This wheel sits on the servo motor that rolls a robot's forearm. Forty are needed a year. All distances are from the motor's mounting face.
- Motor shaft: 19 mm, plain, without a keyway. It has a shoulder at 4 mm, ends at 45 mm and has an M6 thread in its end.
- Mating wheel: module 2, 43 teeth, 20 degrees, its teeth from 20 to 40 mm, with its axis 63 mm from the motor's.
- The motor goes in with this part already fitted, through a 48 mm hole in a wall that ends at 14 mm.
- The part itself must end before 48 mm.
- Peak torque is 12.5 Nm, reversing, at up to 4,500 rpm.
- No pressing force may go through the motor's bearings when it is fitted.
- Semi-fluid grease.

At 63 mm between centres, module 2 gives 63 teeth in all, so this wheel has 20. Its tips measure 44 mm and pass the 48 mm hole.

The shaft has no keyway, so the fit must carry the torque. The bore is 0.02 mm smaller than the shaft and 42 mm long, because a 34 mm hub runs on behind the teeth to the shaft's shoulder. At nominal sizes that gives about 75 MPa of pressure, and at 0.12 friction some 200 Nm, well over ten times the peak.

Warmed to 160 °C the bore opens by about 0.03 mm. The pinion slides on and a screw in the shaft's end draws it home, so nothing is pressed through the bearings. It ends 1 mm beyond the shaft, so the screw's washer bears on the pinion.

The teeth are 27 mm wide and cover the mating wheel on both sides. They are hobbed in 16MnCr5, case-hardened and ground for reversing at speed.

The model, in build123d:

```python
"""Pinion 4. z = 0 is its outer end, 46 mm from the motor's mounting face, and +z points back to the motor."""

import math
from collections import namedtuple
from build123d import *

LEAD = 0.8  # lead-in chamfer of the bore; it also breaks the hub's edge
Motor = namedtuple("Motor", "square corner circle screw flange pilot shaft shaft_length key key_rise stator brake brake_length encoder encoder_length socket")
LARGE = Motor(180, 115, 100, 12, 18, 114.3, 35, 79, 10, 3, 142, 140, 88, 110, 40, "stator")  # axis 1
SMALL = Motor(80, 52, 45, 6, 8, 70, 19, 45, 0, 0, 120, 76, 40, 70, 25, "encoder")  # axes 4 to 6, with a plain shaft
MOTOR_SHOULDER = 4
Gear = namedtuple("Gear", "module teeth width")
CENTRE_GEAR_1, PINION_1 = Gear(3, 112, 26), Gear(3, 24, 32)
CENTRE_GEAR_4, PINION_4 = Gear(2, 43, 20), Gear(2, 20, 27)
BACKLASH = 0.05  # in modules, off each wheel's teeth
SUN_1, SUN_1_KEY, SUN_4, SUN_4_KEY = 130, 18, 60, 10  # gear seats on the hollow input shafts
MOTOR_1_SEAT = 420
PINION_1_AT = 325


def polar(r, angle):
    return r * math.cos(math.radians(angle)), r * math.sin(math.radians(angle))


def shape(points, plane=Plane.XY):
    with BuildSketch(plane) as sketch:
        Polygon(*points, align=None)
    return sketch.sketch


def laid(face, plane):
    return plane * face


def turn(profile, frame=Plane.XY, mode=Mode.ADD):
    """Revolves (radius, height) about the frame's z axis."""
    revolve(shape(profile, Plane(frame.origin, frame.x_dir, -frame.y_dir)), Axis(frame.origin, frame.z_dir), mode=mode)


def disc(r, low, high, bore=0):
    return [(bore, low), (r, low), (r, high), (bore, high)]


def seat(r, mouth, floor):
    """The profile of a bore with a lead-in."""
    way = math.copysign(1, floor - mouth)
    return [(0, mouth), (r + LEAD, mouth), (r, mouth + way * LEAD), (r, floor), (0, floor)]


def broken(profile, corners, size=LEAD):
    """The profile with those corners chamfered."""
    points = []
    for k, p in enumerate(profile):
        if k in corners:
            points += [tuple(a + (b - a) * size / math.dist(p, q) for a, b in zip(p, q)) for q in (profile[k - 1], profile[(k + 1) % len(profile)])]
        else:
            points.append(p)
    return points


def push(face, plane, depth, mode=Mode.ADD, taper=0):
    """Extrudes a flat face from the plane along its normal."""
    extrude(laid(face, plane), amount=depth, dir=plane.z_dir, taper=taper, mode=mode)


def flat(points):
    turning = sum(a[0] * b[1] - a[1] * b[0] for a, b in zip(points, [*points[1:], points[0]]))
    return shape(points if turning > 0 else points[::-1])


PINION_1_RECESS = (24, MOTOR_1_SEAT - LARGE.shaft_length - 1 - PINION_1_AT)


def flank_angle(gear, r):
    """Half a tooth's angle at radius r, in degrees; the pressure angle is 20."""
    pitch = gear.module * gear.teeth / 2
    involute = lambda a: math.tan(a) - a
    return math.degrees((math.pi / 2 - BACKLASH) / gear.teeth + involute(math.radians(20)) - involute(math.acos(min(1, pitch * math.cos(math.radians(20)) / r))))


def tooth_flank(gear):
    """(radius, angle) from the root to the tip."""
    pitch = gear.module * gear.teeth / 2
    root, foot, tip = pitch - 1.25 * gear.module, max(pitch - 0.9 * gear.module, pitch * math.cos(math.radians(20))), pitch + gear.module
    fillet_points = [(root + rise * gear.module, flank_angle(gear, foot) + math.degrees(wider * gear.module / root)) for rise, wider in ((0, 0.2), (0.2, 0.03))]
    return [*fillet_points, *[(r, flank_angle(gear, r)) for r in (foot, pitch, tip)]]


def gear_outline(gear):
    step, (root, knee, foot, middle, tip) = 360 / gear.teeth, tooth_flank(gear)
    at = lambda point, side: polar(point[0], side * point[1])
    with BuildLine() as tooth:
        for side in (-1, 1):
            Polyline(at(root, side), at(knee, side), at(foot, side))
            ThreePointArc(at(foot, side), at(middle, side), at(tip, side))
        ThreePointArc(at(tip, -1), at(tip, 0), at(tip, 1))
        ThreePointArc(at(root, 1), polar(root[0], step / 2), polar(root[0], step - root[1]))
    return Face(Wire([edge.rotate(Axis.Z, k * step) for k in range(gear.teeth) for edge in tooth.edges()]))


def key_bar(width, reach, low, high, mode=Mode.ADD):
    """A key, or its way, on the +x side of the axis."""
    push(flat([(0, -width / 2), (reach, -width / 2), (reach, width / 2), (0, width / 2)]), Plane.XY.offset(low), high - low, mode)


Wheel = namedtuple("Wheel", "gear bore key keyway hub recess", defaults=(None,) * 4)
WHEELS = {"centre 1": Wheel(CENTRE_GEAR_1, SUN_1 - 0.07, SUN_1_KEY, SUN_1 / 2 + 4.4), "centre 4": Wheel(CENTRE_GEAR_4, SUN_4 - 0.05, SUN_4_KEY, SUN_4 / 2 + 3.3),
          "pinion 1": Wheel(PINION_1, LARGE.shaft - 0.03, LARGE.key, LARGE.shaft / 2 + LARGE.key_rise + 0.3, (30, MOTOR_1_SEAT - MOTOR_SHOULDER - PINION_1_AT), PINION_1_RECESS),
          "pinion 4": Wheel(PINION_4, SMALL.shaft - 0.02, hub=(17, SMALL.shaft_length + 1 - MOTOR_SHOULDER))}
wheel = WHEELS["pinion 4"]

length, floor = wheel.hub[1] if wheel.hub else wheel.gear.width, wheel.recess[1] if wheel.recess else 0
with BuildPart() as part:
    push(gear_outline(wheel.gear), Plane.XY, wheel.gear.width)
    if wheel.hub:
        turn(broken(disc(wheel.hub[0], wheel.gear.width, length), [2]))
    if wheel.recess:
        turn(seat(wheel.recess[0], 0, floor), mode=Mode.SUBTRACT)
    turn(seat(wheel.bore / 2, floor, length), mode=Mode.SUBTRACT)
    turn(seat(wheel.bore / 2, length, length - 2), mode=Mode.SUBTRACT)
    if wheel.key:
        key_bar(wheel.key, wheel.keyway, 0, length, Mode.SUBTRACT)

result = part.part
```
